A coffee pot's lid has a plastic body that needs a metal face to match the pot. Heights are from the pot's rim.

- The body is a disc of 51.37 mm radius between 0.68 and 6.62 mm, flat on top. Its upper edge is rounded to about 1.1 mm, its lower edge to 0.4 mm.
- Below the disc, a ring out to 50.5 mm radius stands on the rim. The face must not touch that ring or the rim.
- A plunger guide passes through the centre: 8.4 mm barrel, 11 mm flange resting on the face. The flange may press with 100 N.
- The two pieces must stay together for life, with no loose edge for fingers.
- Steam below, dishwashing.
- Stay within the pot's 52.5 mm radius.
- Make 50,000 a year.

The plastic body backs the face all over, so 0.38 mm of 304 stainless sheet is enough. The guide's flange presses on the ring between 8.5 and 11 mm diameter, 38 mm², so 100 N makes about 2.6 MPa, and the plastic behind carries it.

The face is a shallow drawn cup, 103.5 mm across, which stays inside the pot's outline. Its outer top edge is rounded to 1.5 mm, nearly four thicknesses, and follows the body's edge.

After the body is pushed in, the cup's edge is rolled under it. The lip reaches 1.1 mm in from the outside, to 50.65 mm radius. It grips the body, clears the standing ring by 0.15 mm and hides the cut edge. It stops 0.3 mm above the rim, so the lid still stands on plastic.

The 8.5 mm centre hole clears the guide's barrel.

The part in CadQuery (millimetres):

```python
"""Lid top."""

import cadquery as cq

LID_R, LID_H, LID_EDGE_R, LID_GAP = 51.75, 7, 1.5, 0.3
LID_SHEET = 0.38
CRIMP_R, CRIMP_W = 0.8, 1.1  # the lid top's edge is rolled in under the plastic body's rim
GUIDE_HOLE = 8.5


def lid_form(inset, foot=LID_GAP):
    """All that the lid top encloses down to its rolled edge at foot, inset from its outer face."""
    return (
        cq.Workplane("XY", origin=(0, 0, foot + inset))
        .circle(LID_R - inset)
        .extrude(LID_H - foot - 2 * inset)
        .faces("<Z").edges().fillet(CRIMP_R - inset)
        .faces(">Z").edges().fillet(LID_EDGE_R - inset)
    )


result = (
    lid_form(0)
    .cut(lid_form(LID_SHEET))
    .cut(cq.Workplane("XY").circle(LID_R - CRIMP_W).extrude(LID_H / 2))
    .faces(">Z").workplane(origin=(0, 0, LID_H))
    .hole(GUIDE_HOLE)
)
```
